A cleaning robot needs a lower front face that houses its scanning lidar and lets its charging contacts through. Datum: robot's centre plane, y rearward from its middle, z from the floor, in mm.

It is screwed from below to a steel deck at z 173, at x/y ±75/−205 and ±145/−110. The lidar's axis is at y −200; its head, 49 in diameter, fills z 204 to 244.5 above a base of 60, and must see at least 220°. Behind it an actuator and cables rise within x ±62, from y −158 rearward. Two contact blocks, 36.6 × 15.6 in section, point forward at x ±72, z 168; their tips at y −259 must touch the dock first. Two line lasers of 12 look forward from x ±228, z 230, y −68. Another cover's underside lies above at z 245. A bumper laps the foot from outside, up to z 151 in front and z 189 at y −104, and moves 4 rearward when pressed. It works indoors and meets splashes; 1,500 a year.

Most of this shape comes from what the lidar must see. The slot's floor is at z 208 and its back wall at y −68, far behind the lidar's axis, which opens the view to about 230°. Only the actuator and cables need room further forward, so a narrow block, 134 mm wide, comes out to y −162 to cover them.

PC-ABS, injection moulded with a 3 mm wall, gives floor, back wall, block and nose in one piece. It is pulled upward, and the slot's back wall leans by 1° as draft.

A 52 mm hole passes the lidar's head with 1.5 mm all round. Four bosses stand from the slot's floor down to the deck and take thread-forming screws from below.

The contact windows are 37.4 × 16.4 mm, 0.4 clear of the blocks on each side, and need a slide each. At the contacts' height the nose stays about 3 mm behind their tips; at its foot, z 138, it is still 0.7 mm behind. The two 12 mm laser holes are drilled afterwards.

The part in build123d (millimetres):

```python
"""Fascia."""

import math
from functools import cache
from build123d import *

SIDES = (1, -1)
DOWN = (0, 0, -1)
LEFT = (1, 0, 0)
BACK = (0, 1, 0)
FRONT = (0, -1, 0)
FAR = 400  # beyond the whole robot
PILOT = {2.9: 2.3, 4.2: 3.3, 4.8: 3.8}  # for thread-forming screws
WALL = 3  # of all covers
FULLNESS = 2.4  # of the nose in plan; 2 would be an ellipse
BASE_HALF_WIDTH, TUMBLEHOME, TUMBLEHOME_AT = 270, 32, 500  # the black body draws in toward the top
BASE_NOSE, NOSE_LEAN, WAIST_Z = 263, 50, 425
BROW_SLOPE, BROW_EASE = 1.4, 45  # above the waist the nose leans out again
SPLAY = 0.012  # the flanks open toward the rear
SLOT_FLOOR, SLOT_ROOF, SLOT_BACK_Y = 208, 247, -68
TOWER_HALF, TOWER_Y = 67, -162  # the block behind the lidar
LIDAR_Y = -200
FASCIA_FOOT = 138
CONTACT_X, CONTACT_Z, CONTACT = 72, 168, (32, 11)
CONTACT_FRAME = 2.3
BOSS_D, BOSS_DRAFT = 8, 0.6
FRONT_DECK_Z = 173
FASCIA_BOSSES = [(s * x, y) for s in SIDES for x, y in ((75, -205), (145, -110))]


def facing(point, way, across=None):
    """A place whose z points that way."""
    return Location(Plane(origin=point, x_dir=across or (BACK if abs(Vector(way).normalized().X) > 0.95 else LEFT if abs(Vector(way).X) < 1e-9 else None), z_dir=way))


def holes(places, d, depth):
    """Cuts holes into the piece that is being built, along -z of each place."""
    with Locations(*places):
        Cylinder(d / 2, depth, align=(Align.CENTER, Align.CENTER, Align.MAX), mode=Mode.SUBTRACT)


def block(x, y, z):
    """A box between two x, two y and two z."""
    low = [min(v) for v in (x, y, z)]
    return Solid.make_box(*(max(v) - min(v) for v in (x, y, z)), Plane(origin=low))


def boss(place, length, bore, d=BOSS_D, pin_draft=BOSS_DRAFT):
    """A drafted screw boss whose end lies at the place; it runs along -z into the wall."""
    root, slope, narrowing = Plane(place * Rot(180, 0, 0)), math.tan(math.radians(BOSS_DRAFT)), math.tan(math.radians(pin_draft))
    mouth = bore / 2 + 6 * narrowing
    pin = Solid.make_cone(mouth, mouth - (length + 2) * narrowing, length + 2, root.offset(-1)) if pin_draft else Solid.make_cylinder(mouth, length + 2, root.offset(-1))
    return Solid.make_cone(d / 2, d / 2 + length * slope, length, root) - pin


def half_width(z):
    return BASE_HALF_WIDTH - TUMBLEHOME * (z / TUMBLEHOME_AT) ** 1.8


def nose(z, brow=True):
    over = max(z - WAIST_Z, 0) * brow
    return BASE_NOSE - NOSE_LEAN * (z / WAIST_Z) ** 2.1 + BROW_SLOPE * (math.hypot(over, BROW_EASE) - BROW_EASE)


def nose_point(turn, wide, deep):
    """The point of the nose's plan that lies so many degrees round from straight ahead."""
    s, c = math.sin(math.radians(turn)), math.cos(math.radians(turn))
    r = (abs(s) ** FULLNESS + abs(c) ** FULLNESS) ** (-1 / FULLNESS)
    return Vector((wide - SPLAY * deep * r * c) * r * s, -deep * r * c)


def smooth(points, **options):
    return Edge.make_spline(points, parameters=list(range(len(points))), **options)


def closed(edge, *corners):
    """The curve, closed by straight lines through the corners."""
    way = [edge @ 1, *map(Vector, corners), edge @ 0]
    return Wire([edge, *(Edge.make_line(a, b) for a, b in zip(way, way[1:]))])


def across(wire, half=FAR):
    """A side outline, drawn at x = 0, as a prism through the robot."""
    return Solid.extrude(Face(wire).moved(Pos(-half, 0, 0)), (2 * half, 0, 0))


def side_points(points):
    return [Vector(0, y, z) for y, z in points]


@cache
def black_body(wall, low, high, rows, end_y):
    """The black body from the nose to end_y, drawn in by wall."""
    sections = []
    for k in range(rows):
        z, brow = low + (high - low) * k / (rows - 1), high > WAIST_Z + 20
        wide, deep = half_width(z) - wall, nose(z, brow) - wall * math.hypot(1, nose(z + 0.5, brow) - nose(z - 0.5, brow))
        step = deep * math.pi / 18
        bow = smooth([nose_point(t, wide, deep) + (0, 0, z) for t in range(-90, 91, 10)], tangents=[(SPLAY * step, -step, 0), (SPLAY * step, step, 0)], scale=False)
        sections.append(closed(bow, *((s * (wide + SPLAY * end_y), end_y, z) for s in SIDES)))
    return Solid.make_loft(sections)


def slot_step(wall):
    """What lies under the lidar slot's floor or behind its back wall and tower."""
    back, half, tip = SLOT_BACK_Y + wall, TOWER_HALF - wall, TOWER_Y + wall
    with BuildPart() as step:
        with BuildSketch(Plane.XY.offset(SLOT_FLOOR - wall)) as plan:
            Polygon((-FAR, back), (-half, back), (-half, tip), (half, tip), (half, back), (FAR, back), (FAR, 100), (-FAR, 100), align=None)
        extrude(amount=80, taper=1)
        add(block((-FAR, FAR), (-FAR, 100), (100, SLOT_FLOOR - wall)))
    return step.part


@cache
def fascia_outer():
    return black_body(0, 130, 260, 4, 10) & slot_step(0)


@cache
def fascia_outline():
    top = SLOT_ROOF - 2.6
    outline = across(Wire.make_polygon(side_points([(-300, FASCIA_FOOT), (-52, FASCIA_FOOT), (-56, top), (-300, top)])))
    lidar = Solid.make_cylinder(26, 10, Plane(origin=(0, LIDAR_Y, SLOT_FLOOR - 6)))
    return outline.cut(lidar)


@cache
def fascia_room():
    bosses = [boss(facing((x, y, FRONT_DECK_Z), DOWN), SLOT_FLOOR - FRONT_DECK_Z - 1, PILOT[4.2]) for x, y in FASCIA_BOSSES]
    return (black_body(WALL, 126, 264, 4, 14) & slot_step(WALL)).cut(*bosses)


def contact_window(side, length=40):
    room = CONTACT_FRAME + 0.4
    return block([side * CONTACT_X + s * (CONTACT[0] / 2 + room) for s in SIDES], (-240 - length, -240), [CONTACT_Z + s * (CONTACT[1] / 2 + room) for s in SIDES])


LASER_X, LASER_Z, LASER_D = 228, 230, 12  # line lasers for edge following, in the slot's back wall

with BuildPart() as fascia:
    add(fascia_outer(), clean=False)
    add(fascia_outline(), clean=False, mode=Mode.INTERSECT)
    add(fascia_room(), clean=False, mode=Mode.SUBTRACT)
    add([contact_window(s) for s in SIDES], mode=Mode.SUBTRACT)
    holes([facing((s * LASER_X, SLOT_BACK_Y - 1, LASER_Z), FRONT) for s in SIDES], LASER_D, 7)

result = fascia.part
```
